Each arm of our drone is a 58 mm tube pushed by hand into a socket, and it must stop at the right depth and the right turn every time. Something fixed on the tube has to see to that.

Seen along the tube's axis, the socket's end is a 74 mm square opening. Four millimetres inside it lies a flat face with a 58.3 mm bore, and that face has two M6 threads, 27 mm above the axis and 27 mm to either side. Left-hand arms use one thread and right-hand arms the other; please make one part for both.

An arm with its motors weighs about 11 kg. Allow 3 g outward, 320 N. Bending is taken elsewhere. 320 a year, outdoors.

A flat square plate settles both questions. Its face meets the socket's face and sets the depth. Its 73.2 mm sides lie in the 74 mm opening, which nearly stops it from turning, and the M6 screw then holds it.

It is laser-cut from 4 mm 6061 sheet and ends flush with the socket's mouth. The 58.4 mm hole leaves a thin gap for adhesive round the tube; a jig sets depth and angle while that cures. The bond has π x 58 x 4 = 729 mm², so 320 N loads it with 0.4 MPa.

There is one 6.6 mm hole, 27 mm from both centrelines. Since the plate is square, a quarter turn before bonding brings that hole to the other thread, and one part serves both hands.

The part in build123d (millimetres):

```python
"""Arm collar. Bonded on the tube: it sets the arm's depth and turn in the socket."""

from build123d import *

BEAM = 80
WALL = 3
CLEAR = {3: 3.4, 4: 4.5, 5: 5.5, 6: 6.6, 8: 8.5, 10: 10.5}
SPIGOT_PLAY = 0.4
ARM_D = 58
BLOCK = BEAM - 2 * WALL - SPIGOT_PLAY
COLLAR_T = 4
COLLAR_SCREW = 27

with BuildPart() as collar:
    with BuildSketch():
        RectangleRounded(BLOCK - 0.4, BLOCK - 0.4, 2)
        Circle((ARM_D + SPIGOT_PLAY) / 2, mode=Mode.SUBTRACT)
        with Locations((COLLAR_SCREW, COLLAR_SCREW)):
            Circle(CLEAR[6] / 2, mode=Mode.SUBTRACT)
    extrude(amount=COLLAR_T)

result = collar.part
```
